Three conductors take a 500 kVA transformer's 400 V output up through its cover. Each also clamps its own bushing together. Heights are from the cover's top face.
- Current: 722 A continuous, 18 kA for 2 s.
- Size: M20 x 2.5, as the stock bushings ask.
- A hexagonal collar, 20.15 mm bore, is brazed on from -49 to -33 mm.
- Below it, a copper link with washers and two nuts fills -49 to -81 mm.
- A rubber seal grips the conductor from 58 to 61.2 mm.
- The bushing's nut sits from 88 to 106 mm and pulls with 11 kN.
- A terminal clamp starts at 110 mm, with 40 mm of full thread.
- Hot oil to 100 °C below, weather above.
- 1800 a year.

With the diameter fixed at M20, only the material can keep this stem cool. Its thread has 245 mm², so 722 A make 2.9 A/mm². Brass would give off nearly four times the heat, so the stem is ETP copper, turned from bar and tinned after the collar is brazed on.

In a dead short, 18,000 / 245 = 73 A/mm². Over 2 s this warms the copper by about 0.021 x 73² x 2 / 3.45 = 65 K, which it survives. The bushing nut's pull is 11,000 / 245 = 45 MPa, to be tested, as brazing softens the copper.

The stem is 231 mm long, from -84 to 147 mm. The lower thread starts 2 mm under the collar, so the link clamps up tight against it, and ends 3 mm past the nuts. The upper thread starts at 78 mm, which leaves a smooth shank for the seal. It puts 37 mm into the terminal clamp, 3 mm short of the end of its thread.

The part in build123d (millimetres):

```python
"""LV stem."""

from collections import namedtuple
from math import copysign
from build123d import *

THIN_NUT_H = {12: 6, 16: 8, 20: 10}
WASHER_T = {5: 1, 6: 1.6, 8: 1.6, 10: 2, 12: 2.5, 16: 3, 20: 3}
SPRING_WASHER_T = {5: 1.2, 6: 1.6, 8: 2, 10: 2.2, 12: 2.5, 20: 4}
EDGE = 0.5
Thread = namedtuple("Thread", "male d pitch root tip relief", defaults=[False])
MALE = True
UNDERCUT, INNER_UNDERCUT, UNDERCUT_W = {0.7: 0.55, 1: 0.8, 1.5: 1.15, 1.75: 1.3, 2: 1.5, 2.5: 1.8}, 0.25, {1: 2, 1.5: 4, 2: 4}
LV = dict(stem=20, pitch=2.5, hole=45, shed=44, waist=28, cap=23.5, rim=40, top=58, cap_top=83, stem_top=147, gasket=58, flats=36)
LV_COLLAR_Z = -49
LINK_T = 5


def outline(points, plane=Plane.XZ):
    """A closed outline through (u, v) points; a third number rounds that corner."""
    with BuildSketch(plane) as sketch:
        with BuildLine():
            Polyline(*[p[:2] for p in points], close=True)
        make_face()
        for u, v, radius in [p for p in points if len(p) == 3]:
            fillet(sketch.vertices().sort_by_distance((u, v, 0))[0], radius)
    return sketch.sketch


def full_turns_from(thread):
    return thread.root + copysign(UNDERCUT_W[thread.pitch], thread.tip - thread.root) if thread.relief else thread.root


def threaded(thread):
    """Outline points of a thread from its root to its tip: relief groove or run-out, crest, lead-in."""
    male, d, pitch, root, tip, relief = thread
    r, way = d / 2, copysign(1, tip - root)
    lead, groove = (-UNDERCUT[pitch], -UNDERCUT[pitch]) if male else (EDGE, INNER_UNDERCUT)
    edge = full_turns_from(thread)
    start = [(r + groove, root), (r + groove, edge), (r, edge)] if relief else [(r, root)]
    return [*start, (r, tip - way * abs(lead)), (r + lead, tip)]


def stud(lower, upper):
    """A drawn rod with a thread at each end."""
    with BuildPart() as part:
        revolve(outline([(0, lower.tip), *threaded(lower)[::-1], *threaded(upper), (0, upper.tip)]), Axis.Z)
    return part.part


def stem_threads(size):
    d, pitch = size["stem"], size["pitch"]
    joint = LINK_T + WASHER_T[d] + SPRING_WASHER_T[d] + 2 * THIN_NUT_H[d]
    return Thread(MALE, d, pitch, LV_COLLAR_Z - 2, LV_COLLAR_Z - joint - 3), Thread(MALE, d, pitch, size["cap_top"] - 5, size["stem_top"])


result = stud(*stem_threads(LV))
```
